- Drives the rotor shaft of a toy quadcopter from a motor that lies at right angles to it. 400,000 a year.
- Datum: the point where motor and rotor axes cross; z up along the rotor; mm.
- Motor 41,000 rpm, rotor about 6,800 rpm. Rotor torque 4.6 mN m continuous, 7.9 at peak.
- Pinion, PA6: 9 teeth, module 0.3, 20°, profile shift 0.3 of the module, tip radius 1.7, reaching from 9.6 to 6.6 from the rotor axis.
- Shaft: knurled end, 1.5 across, from z −3.7 up.
- Above: a bronze bush, 4 outside with 0.2 chamfers and 2 bore, flush with the PA6 carrier round it, underside at z −0.2. The gear passes the rotor's lift, 0.75 N, to it while turning.
- Room: radius 9.0. Ribs below at z −3.3, with a round relief 5.4 across down to z −4.3.
- Runs unsealed, with dust and little oil.

41,000 to 6,800 rpm is 6 to 1, so the 9-tooth pinion asks for 54 teeth. At module 0.3 the pitch radius is 0.3 × 54 / 2 = 8.1 mm. The teeth stand up from a flat disc between radii 7.8 and 8.6 mm, inside the room allowed. Peak tooth force is 7.9 / 8.2 = about 1 N. Backlash is 0.12 mm.

I mould it in acetal with 20% PTFE, which slides well on both the bronze and the PA6 pinion and takes up little moisture. The PTFE costs about a quarter of the strength, which the teeth can spare: 1 N at the tip, 0.7 mm up, on a root about 0.7 mm thick and 0.8 mm wide gives 11 MPa, against some 50 that the material bears.

The hub is 3.5 mm long and ends at the bush, so it doubles as the thrust face. On the 7 mm² of bush that touch, 0.75 N gives 0.1 MPa at about 1 m/s. The product, 0.1 MPa m/s, is about all that plain acetal bears dry, which leaves no margin for dust. With the PTFE it bears at least twice as much, so no washer is needed. The hub's top is 3.8 mm across and stays 0.1 mm inside the bush's edge all round; at 4.2 mm it would overlap the carrier round the bush by 0.1 mm and rub there. The bore is 0.06 mm under the knurl for a press fit, with a lead-in at the top.

The web is 1 mm thick, with four 2.8 mm holes. Four pin gates stand on the web's underside, midway between the holes, so the disc fills evenly and runs true; a single sprue beside the bore would fill it from one side.

The part in CadQuery (millimetres):

```python
"""Crown gear, in acetal with 20% PTFE. z = 0 lies on the rotor axis, 5.3 below the brief's datum."""

import math
import cadquery as cq

THIN = 1.0
MOTOR_Z = 5.3
MODULE, PINION_TEETH, CROWN_TEETH, PRESSURE, SHIFT, BACKLASH = 0.3, 9, 54, 20, 0.3, 0.12  # the rotor is drawn as it flies, lifted against its lower bush
BUSH_Z = 5.1
CROWN_FACE, CROWN_TIP, CROWN_ROOT, CROWN_HUB = (7.8, 8.2, 8.6), 1.17, 1.85, (1.6, BUSH_Z)  # tip and root: below the motor's axis
KNURL_D = 1.5


def tan(degrees):
    return math.tan(math.radians(degrees))


def pinion_half_angle(r):
    """Half a tooth of the pinion at radius r, in radians."""
    base = MODULE * PINION_TEETH / 2 * math.cos(math.radians(PRESSURE))
    involute = lambda a: math.tan(a) - a
    return (math.pi / 2 + 2 * SHIFT * tan(PRESSURE)) / PINION_TEETH + involute(math.radians(PRESSURE)) - involute(math.acos(min(base / r, 1)))


def crown_tooth():
    """At each radius the tooth is that of the rack which the pinion rolls on there."""
    base, wires = MODULE * PINION_TEETH / 2 * math.cos(math.radians(PRESSURE)), []
    for radius in CROWN_FACE:
        rolling = radius * PINION_TEETH / CROWN_TEETH
        thick = 2 * math.pi * radius / CROWN_TEETH - 2 * rolling * pinion_half_angle(rolling) - BACKLASH
        half = lambda depth: thick / 2 + (depth - rolling) * math.tan(math.acos(base / rolling))
        points = [
            cq.Vector(radius, s * half(depth), MOTOR_Z - depth)
            for s, depth in ((1, CROWN_ROOT + 0.02), (1, CROWN_TIP), (-1, CROWN_TIP), (-1, CROWN_ROOT + 0.02))
        ]
        wires.append(cq.Wire.makePolygon(points, close=True))
    return cq.Solid.makeLoft(wires, True)


web, rim = MOTOR_Z - CROWN_ROOT, CROWN_FACE[-1] + 0.05
bore = KNURL_D / 2 - 0.03
gear = (
    cq.Workplane("XZ")
    .polyline([
        (bore, CROWN_HUB[0]),
        (2.1, CROWN_HUB[0]),
        (2.2, web - THIN),
        (rim, web - THIN),
        (rim, web),
        (2.2, web),
        (1.9, CROWN_HUB[1]),
        (bore + 0.1, CROWN_HUB[1]),
        (bore, CROWN_HUB[1] - 0.2),
    ])  # the top stays within the bush, clear of the carrier
    .close()
    .revolve(360, (0, 0, 0), (0, 1, 0))
)

tooth = crown_tooth()
teeth = (
    cq.Workplane("XY")
    .polarArray(0, 180 / CROWN_TEETH, 360, CROWN_TEETH)
    .eachpoint(lambda loc: tooth.moved(loc))
)
holes = cq.Workplane("XY").polarArray(5, 45, 360, 4).circle(1.4).extrude(BUSH_Z)

result = gear.union(teeth).cut(holes)
```
